- Wanted: the turning half of a cable winder in a robot's wrist. It holds the outer end of a flat band of leads, which winds round a fixed spool as the wrist turns ±335°.
- Datum: the housing's inner web (z = 0) and the wrist axis.
- Seat in the web: 50 mm wide, 2 mm deep, with two M3 threads on a 40 mm circle. Above it the room is 62 mm wide, but the cup must enter through a 56 mm hole.
- On the web stand six M5 cap heads, 5 mm high on a 32 mm circle, 30° or more from the M3 threads.
- Spool: hub 22.5 mm through the middle; its flange lies at z = 23.9.
- Band: 15.3 mm wide on edge, 1.3 thick, 560 long. It needs bends of 10 mm radius or more, and smooth greased faces.
- Torque: 0.04 N m.
- 300 a year.

The load is tiny and the shape awkward, so I print the cup in PA12 powder and tumble it smooth for the band. A mould would not pay at 300 a year.

The band's end must be held without a kink. The wall is therefore a one-turn spiral, 1.2 mm thick, whose ends overlap by 20°. Between them stays a slit 1.3 mm wide, the band's own thickness, where a sleeve on the band wedges it. The band leaves along the wall, on a radius of nearly 26 mm.

The outside is 55 mm, which passes the 56 mm hole. A foot of 49.6 mm drops into the seat.

The floor's top is at z = 7. Beneath it a recess 42 mm wide and 5.5 mm deep covers the M5 heads with 0.5 mm to spare and gives the band a smooth floor. Two bosses of 9 mm stand between the heads and take the sunk M3 screws. The middle hole clears the spool's hub by 0.8 mm all round, and the wall ends 0.8 mm below the flange.

The model, in build123d:

```python
"""Lead cup."""

import math
from collections import namedtuple
from build123d import *

WRIST_SIDE = 140
LEAD = 0.5       # lead-in chamfer of seats and spigots, and the break of cut edges that a hand meets
PITCH = {3: 0.5, 4: 0.7, 5: 0.8, 6: 1, 8: 1.25, 10: 1.5, 22: 1, 32: 1.5}
CLEAR = {3: 3.4, 4: 4.5, 5: 5.5, 6: 6.6, 8: 9, 10: 11}
X, Y, Z = Vector(1, 0, 0), Vector(0, 1, 0), Vector(0, 0, 1)
Holes = namedtuple("Holes", "face points kind d depth through sink", defaults=(False, None))


def facing(normal, x=0, y=0, z=0):
    """A face that looks along normal. Its own x is the piece's x, or y on faces that look along x."""
    return Plane((x, y, z), x_dir=Y if abs(normal.X) > 0.99 else X if abs(normal.X) < 0.01 else Z.cross(normal), z_dir=normal)


def polar(r, angle):
    return r * math.cos(math.radians(angle)), r * math.sin(math.radians(angle))


def circle(d, count, start=0):
    return [polar(d / 2, start + 360 * k / count) for k in range(count)]


Reducer = namedtuple("Reducer", "flange_d flange body_d body hub_d output pilot_d pilot bolts screw out_bolts out_screw out_depth")
WAVE_17 = Reducer(79, 8, 63, 31, 46, 34, 48, 6, circle(71, 8, 22.5), 4, circle(32, 6, 0), 5, 10)
REDUCER_5_Y = 50
HAND_WEB = 8
HAND_HUB_Y = REDUCER_5_Y + WAVE_17.output - WRIST_SIDE
CAP_BORE = 56
CUP_SEAT = 50
HAND_CUP = Holes(facing(Y, y=HAND_HUB_Y + HAND_WEB), circle(40, 2, 90), "tap", 3, HAND_WEB, True)
BAND_WIDTH = 15.3
BAND_THICK = 1.3
SPIRAL_WALL, SPIRAL_LAP, SPOOL_GAP, PRINT_PLAY = 1.2, 20, 0.8, 0.4        # the lap is in degrees
SPIRAL_STEP = SPIRAL_WALL + BAND_THICK
CUP_D, CUP_FLOOR, CUP_FOOT, CUP_RECESS, CUP_BOSS = CAP_BORE - 1, 7, 3.5, (42, 5.5), 9      # the recess clears the six M5 heads on the web
SPOOL_R = 10
CUP_SPIRAL = (CUP_D - SPIRAL_STEP - SPIRAL_WALL) / 2
SPOOL_HUB = 2 * SPOOL_R + SPIRAL_STEP
BAND_LOW = CUP_FLOOR + SPOOL_GAP
BAND_HIGH = BAND_LOW + BAND_WIDTH
CUP_BOLTS = Holes(facing(Z, z=CUP_FLOOR), HAND_CUP.points, "drill", CLEAR[3], CUP_FLOOR, True, (6.5, 3.5))


def corners(points):
    """A closed outline as (point, radius of the arc that leads to it; positive to the left, 0 for a line)."""
    path = []
    for before, here, after in zip(points[-1:] + points[:-1], points, points[1:] + points[:1]):
        if len(here) == 2:
            path.append((here, 0))
            continue
        at = Vector(here[:2])
        back, on = (Vector(before[:2]) - at).normalized(), (Vector(after[:2]) - at).normalized()
        leg = here[2] / math.tan(math.radians(back.get_angle(on)) / 2) if here[2] > 0 else -here[2]
        path += [(tuple(at + back * leg)[:2], 0), (tuple(at + on * leg)[:2], math.copysign(max(here[2], 0), on.cross(back).Z))]
    return path


def outline(points, plane=Plane.XY):
    path = corners(points)
    edges = []
    for (a, _), (b, r) in zip(path[-1:] + path, path):
        a, b = Vector(a), Vector(b)
        if r:
            sag = r - math.copysign(math.sqrt(r * r - (b - a).length ** 2 / 4), r)
            edges.append(Edge.make_three_point_arc(a, (a + b) / 2 + (b - a).normalized().cross(Z) * sag, b))
        elif (b - a).length > 1e-6:
            edges.append(Edge.make_line(a, b))
    return plane * Face(Wire(edges))


def spin(points, plane=Plane.XY, mode=Mode.ADD):
    """Revolves (radius, height) about the plane's normal."""
    revolve(outline(points, Plane(plane.origin, x_dir=plane.x_dir, z_dir=-plane.y_dir)), Axis(plane.origin, plane.z_dir), mode=mode)


def rod(d, start, end, plane=Plane.XY, mode=Mode.ADD, bore=0):
    spin([(bore / 2, start), (d / 2, start), (d / 2, end), (bore / 2, end)], plane, mode)


def spots(holes, lift=0):
    """The place of each hole's mouth, lifted along the face's normal."""
    return [holes.face.location * Pos(u, v, lift) for u, v in holes.points]


def drill_size(holes):
    """The drill's diameter, and the depth of its full diameter."""
    if holes.kind == "tap":
        return holes.d - PITCH[holes.d], holes.depth + 2 * PITCH[holes.d]
    return (round(holes.d - 0.2, 1), holes.depth + 0.6) if holes.kind == "ream" else (holes.d, holes.depth)


def drill(*patterns):
    """Cuts patterns of holes; blind ones end in the drill's point."""
    cutters = []
    for holes in patterns:
        r, (core, deep) = holes.d / 2, drill_size(holes)
        wall = [(holes.sink[0] / 2, 0.5), (holes.sink[0] / 2, -holes.sink[1]), (r, -holes.sink[1])] if holes.sink else [(r, 0.5)]
        depth = max(holes.depth + 0.5 * holes.through, 0.5 - wall[-1][1])
        end = [(0, -depth)] if holes.through else [(core / 2, -depth), (core / 2, -deep), (0, -deep - core / 2 * math.tan(math.radians(20)))]
        cutter = Solid.revolve(outline([(0, 0.5), *wall, (r, -depth), *end], Plane.XZ), 360, Axis.Z)
        cutters += [at * cutter for at in spots(holes)]
    add(cutters, mode=Mode.SUBTRACT)


def spiral_wall(r, start, end):
    """One turn, anticlockwise and outward; its slit lies on the radius r, and opens outward at +x."""
    half, side, lap = SPIRAL_STEP / 2, SPIRAL_WALL / 2, SPIRAL_LAP
    middle = [((0, 0), r - half, -lap, 0), ((-half, 0), r, 0, 180), ((0, 0), r + half, 180, 360)]        # arcs as centre, radius, first and last angle
    faces = [(centre, radius + out, first, last) for centre, radius, first, last in middle for out in (-side, side)]
    tips = [(polar(r - half, -lap), side, 180 - lap, 360 - lap), ((r + half, 0), side, 0, 180)]
    edges = [Edge.make_three_point_arc(*[Vector(*centre, start) + Vector(polar(radius, angle)) for angle in (first, (first + last) / 2, last)]) for centre, radius, first, last in faces + tips]
    extrude(Face(Wire(edges)), end - start, dir=Z)


foot, hole, (recess, depth) = (CUP_SEAT - PRINT_PLAY) / 2, SPOOL_HUB / 2 + SPOOL_GAP, CUP_RECESS
with BuildPart() as part:
    spin([(recess / 2, 0), (foot, 0, -LEAD), (foot, CUP_FOOT), (CUP_D / 2, CUP_FOOT), (CUP_D / 2, CUP_FLOOR), (hole, CUP_FLOOR, LEAD), (hole, depth), (recess / 2, depth)])
    for at in spots(CUP_BOLTS):
        rod(CUP_BOSS, -CUP_FLOOR, 0, Plane(at))
    drill(CUP_BOLTS)
    spiral_wall(CUP_SPIRAL, CUP_FLOOR, BAND_HIGH)

result = part.part
```
